This is the lower of two parallel arms that raise a hand-guided load. Design the beam itself; its pivots exist.

Three round steel tubes cross it at right angles, with their axes on one straight line. The mast hub, 95 mm in diameter and 208 mm long, is the datum. The link boss, 68 mm in diameter and 172 mm long, lies at 260 mm. The head hub, 95 mm in diameter and 132 mm long, lies at 1,780 mm. All are welded in, centred on the arm, and bored afterwards. Link plates pass on both sides with 184 mm between them.

At worst the arm carries 9 kN along its length and 2 kN m of bending at the link boss, if the upper arm takes no share. With the load out to one side it is also twisted by about 0.85 kN m. We build 300 a year, for indoor use.

Twist decides the section: an open channel would wind up when the load swings to one side. I take a closed S355 box, 100 mm high, 80 mm wide, with a 3 mm wall. It is sawn to length, then coped and bored on the mill.

The weakest place is the link boss, whose hole takes 68.3 mm out of both side walls. There 2 kN m / 26,800 mm³ gives 75 MPa, and 9 kN along the arm adds about 15 MPa. Twist adds 19 MPa of shear in the full section.

Each end is coped to the hub's 95 mm diameter. The box stops 7 mm short of the hub's axis, so its top and bottom walls run almost to the hub's crown and the weld follows the hub round. The boss passes through both side walls with 0.3 mm to spare and is welded on each side.

CAD program (OpenSCAD, mm):

```openscad
// Lower arm.

$fn = 192;

ARM_L = 1780;
ARM_W = 80;
ARM_H = 100;
ARM_WALL = 3;
ARM_R = 5;
ARM_SHORT = 7;
HUB_D = 95;
LINK_AT = 260;
BOSS_D = 68;

ARM_SEATS = [[0, HUB_D], [LINK_AT, BOSS_D + 0.3], [ARM_L, HUB_D]];

module rounded_rectangle(w, h, r) {
    offset(r = r)
        square([w - 2 * r, h - 2 * r], center = true);
}

module box_section(w, h, wall, r) {
    difference() {
        rounded_rectangle(w, h, r);
        rounded_rectangle(w - 2 * wall, h - 2 * wall, r - wall);
    }
}

difference() {
    translate([ARM_SHORT, 0, 0])
        rotate([90, 0, 90])
            linear_extrude(height = ARM_L - 2 * ARM_SHORT)
                box_section(ARM_W, ARM_H, ARM_WALL, ARM_R);

    for (seat = ARM_SEATS)
        translate([seat[0], 0, 0])
            rotate([90, 0, 0])
                cylinder(d = seat[1], h = 2 * ARM_W, center = true);
}
```
